The spray tank of a drone is moulded in HDPE, and its filling hole needs a threaded mouth that never leaks or comes loose.

What it meets, measured from the flat face round the hole:
- Hole 108 mm, wall 3 mm thick; the flat face is 124 mm across.
- Screw cap with a 120 x 3 mm thread. Its skirt ends 3 mm above the face and its roof is 17.5 mm above it.
- Inside the cap lies a sponge gasket, 107 to 116.6 mm across and 5 mm thick, which wants 1.5 mm of squeeze; that takes about 90 N.
- A strainer basket, 98 mm across, hangs in the mouth by a rim 106 mm across, inside the gasket.

Farm chemicals stand in it all day, and it is opened at every refill. We need 300 a year.

HDPE welds soundly only to itself, so the neck is HDPE too and is spin-welded to the tank. That leaves no seal or screw at the joint. At 300 a year I turn it from thick-walled tube and cut the thread in the same work, rather than pay for a threaded mould.

A pilot of 107.9 mm, as deep as the 3 mm wall, centres the ring in the hole while it spins. The shoulder outside the pilot is the weld face.

The neck stands 14 mm high. The gap to the cap's roof is then 3.5 mm, which squeezes the 5 mm gasket by the 1.5 mm it wants. The cap's thread engages over 11 mm, more than three turns.

The bore is 100 mm, so the basket drops in with 1 mm a side. The end face, from 100 to 116.4 mm across, takes the basket's rim and, outside it, all but the last 0.1 mm of the gasket. A chamfer at the thread's start helps the cap catch.

The part in build123d (millimetres):

```python
"""Filler neck."""

from build123d import *

TANK_WALL = 3
OUTLET_D = 40
OUTLET_L = 16
DRAIN_D = 24
SPOUT_D = 24
SPOUT_L = 14
SPOUT_BORE = 14
SPOUT_HOLE = 20
NECK_D = 120
NECK_L = 14
NECK_PITCH = 3
MOUTH_D = 100
NECK_HOLE = 108
DRAIN_HOLE = 32
OUTLET_PITCH = 2


def outline(points, plane=Plane.XY, inset=0, r=0):
    """A polygon, moved in by inset, with corners of radius r."""
    area = sum(a[0] * b[1] - a[1] * b[0] for a, b in zip(points, [*points[1:], points[0]]))
    with BuildSketch(plane) as sketch:
        Polygon(*(points if area > 0 else points[::-1]), align=None)
        if inset:
            offset(amount=-inset, kind=Kind.INTERSECTION)
        if r:
            fillet(sketch.vertices(), r)
    return sketch.sketch


def turned(points):
    """A body of revolution about z, from its (radius, z) outline."""
    section = outline(points, Plane.XZ)
    with BuildPart() as part:
        revolve(section, Axis.Z)
    return part.part


FITTINGS = {"Filler neck": (NECK_D, NECK_PITCH, NECK_L, NECK_HOLE - 0.1, MOUTH_D), "Drain spigot": (OUTLET_D, OUTLET_PITCH, OUTLET_L, DRAIN_HOLE - 0.1, DRAIN_D),
            "Outlet spigot": (SPOUT_D, OUTLET_PITCH, SPOUT_L, SPOUT_HOLE - 0.1, SPOUT_BORE)}


def fitting(d, pitch, length, pilot, bore):
    """A threaded ring that is spin-welded into the tank's wall, which lies under z = 0."""
    return turned([(bore / 2, -TANK_WALL), (pilot / 2 - 0.5, -TANK_WALL), (pilot / 2, 0.5 - TANK_WALL), (pilot / 2, 0), (d / 2, 0), (d / 2, length - 0.6 * pitch), (d / 2 - 0.6 * pitch, length), (bore / 2, length)])


result = fitting(*FITTINGS['Filler neck'])
```
